Sixty a year, for the inside of a welded steel hull that is hard to reach once the robot is built. Behind a slot in the hull's side lies a loose steel nut bar. An M10 bolt from outside clamps a track's idler axle to it. Your part keeps the bar in place behind the slot and stops it turning.

Datum: the bolt's normal position, on the hull's inner face. The bolt moves from 8 mm outward to 55 mm inward along the slot. The bar is 15 mm thick and 36 mm high; it reaches 84 mm outward and 14 mm inward of the bolt. An M8 draw bolt enters its outward end on the centre line. The clamping bolt is tightened to 50 N m. The hull is coated after welding.

A bar that must slide but not turn wants a channel. This is a U of 1.2 mm S235 sheet, laser-cut, bent twice and welded to the hull side by its two edges.

Inside it is 37 mm high, so the 36 mm bar has 1 mm of play and can turn only about a degree before it bears. Inside depth is 16.7 mm. The bolt pulls the bar against the hull, which leaves 1.7 mm behind it and keeps it off the bend radii.

The length is 100 mm, centred on the bolt's normal place. At least 56 mm of the bar then stays inside over the whole travel, and 50 N m becomes about 890 N on the sides. Both ends are open: the bar slides out through them, and the draw bolt comes in.

CAD program (build123d, mm):

```python
"""Nut cage. Keeps the idler's nut behind its slot, so that the track is tensioned from outside."""

import math
from build123d import *

BELLY_T = 1.2
IDLER_NUT = (15, 98, 36)
CAGE_L = 100


def outline(corners):
    """A face from its corners, (u, v) or (u, v, radius)."""
    points, path = [Vector(c[0], c[1]) for c in corners], []
    for k, corner in enumerate(corners):
        here, radius = points[k], corner[2] if len(corner) > 2 else 0
        back, on = (points[k - 1] - here).normalized(), (points[(k + 1) % len(points)] - here).normalized()
        half = math.radians(back.get_angle(on)) / 2
        reach = radius / math.tan(half)
        path.append((here + back * reach, here + (back + on).normalized() * (radius / math.sin(half) - radius), here + on * reach) if radius else (here,))
    edges = []
    for bend, following in zip(path, path[1:] + path[:1]):
        edges += [Edge.make_three_point_arc(*bend)] if len(bend) == 3 else []
        edges += [Edge.make_line(bend[-1], following[0])] if (bend[-1] - following[0]).length > 1e-6 else []
    return Face(Wire(edges))


def folded(line, t):
    """The section of a bent sheet that lies to the left of a line. Bends have an inner radius of t, or a corner's third number."""
    points = [Vector(p[0], p[1]) for p in line]
    ways = [(b - a).normalized() for a, b in zip(points, points[1:])]
    near, far = [], []
    for k, point in enumerate(points):
        a, b = ways[max(k - 1, 0)], ways[min(k, len(ways) - 1)]
        across = point + Vector(-a.Y - b.Y, a.X + b.X) * (t / (1 + a.dot(b)))
        inner, turn = line[k][2] if len(line[k]) > 2 else t, a.cross(b).Z
        radii = (0, 0) if abs(turn) < 1e-9 else (inner + t, inner) if turn > 0 else (inner, inner + t)
        near.append((point.X, point.Y, radii[0]))
        far.append((across.X, across.Y, radii[1]))
    return outline(near + far[::-1])


deep, half = IDLER_NUT[0] + 2 * BELLY_T + 0.5, IDLER_NUT[2] / 2 + BELLY_T + 0.5
with BuildPart() as part:
    with BuildSketch(Plane.YZ):
        add(folded([(half, 0), (half, deep), (-half, deep), (-half, 0)], BELLY_T))
    extrude(amount=CAGE_L / 2, both=True)

result = part.part
```
